In a servo motor's rotor, a pack of sheets 37.8 mm long closes the magnetic path under ten magnets and passes 3.8 N m on to the shaft; 1,070,000 of these sheets are needed a year, 107 for each pack. The pack's first sheet is a part of its own, with through holes in place of pits and studs, so that the die doesn't join it to the pack before. Measured from the axis, the shaft's knurled seat is 15.04 mm in diameter, and the magnets are arcs of 31.5° with an inside radius of 11.42 mm, glued on at even 36° steps, which the sheets must help the fitter to find. The rotor turns at up to 5,000 rpm with 0.4 mm of air round it, so it has to run true, and the pack must hold together before it reaches the shaft.

Running true comes first with so little air, so the die pierces the bore first, and the punch that then cuts the outline and presses the sheet onto the pack carries a pilot that fits the bore. The sheet is 0.35 mm M270-35A.

The bore is 15 mm, 0.04 tight on the knurl, which carries the torque without a key. The outside is 22.8 mm and leaves 0.02 mm for glue under the magnets.

Ten nibs space the magnets, so no jig is needed for their angle. Two neighbours leave 4.5°, or 0.9 mm, between them at the inside. A nib is 0.75 mm wide and fits there with a little play. It is 0.6 mm high, enough to stop a magnet's edge.

Five half-sheared studs, 1.2 mm across and 0.2 mm high, press into the pits of the next sheet and hold the pack. They lie on a 19 mm circle, with about 1.3 mm of metal on either side.

The model, in CadQuery:

```python
"""Rotor lamination."""

import math
import cadquery as cq

SHEET = 0.35
POLES = 10
PUNCH_R = 0.2
INTERLOCK_D, INTERLOCK_H = 1.2, 0.2  # half-sheared studs, by which the die stacks the sheets into a pack
ROTOR_INTERLOCKS = (19, range(0, 360, 72))
CORE_BORE, CORE_OD = 15, 22.8
NIB_W, NIB_H = 0.75, 0.6


def polar(radius, degrees):
    return radius * math.cos(math.radians(degrees)), radius * math.sin(math.radians(degrees))


def circle_of(pcd, angles):
    return [polar(pcd / 2, a) for a in angles]


def rotor_blank():
    nibs = (
        cq.Workplane("XY")
        .polarArray(CORE_OD / 2, 180 / POLES, 360, POLES)
        .rect(2 * NIB_H, NIB_W)  # nibs space the magnets
        .extrude(SHEET)
    )
    return (
        cq.Workplane("XY")
        .circle(CORE_OD / 2)
        .circle(CORE_BORE / 2)
        .extrude(SHEET)
        .union(nibs)
        .edges("|Z")
        .filter(lambda e: math.hypot(e.Center().x, e.Center().y) > CORE_OD / 2 + NIB_H / 2)
        .fillet(PUNCH_R)
    )


interlocks = circle_of(*ROTOR_INTERLOCKS)
first = False

pockets = (
    cq.Workplane("XY")
    .pushPoints(interlocks)
    .circle(INTERLOCK_D / 2)
    .extrude(SHEET if first else INTERLOCK_H)
)
sheet = rotor_blank().cut(pockets)
if not first:
    studs = (
        cq.Workplane("XY", origin=(0, 0, SHEET))
        .pushPoints(interlocks)
        .circle(INTERLOCK_D / 2)
        .extrude(INTERLOCK_H)
    )
    sheet = sheet.union(studs)

result = sheet
```
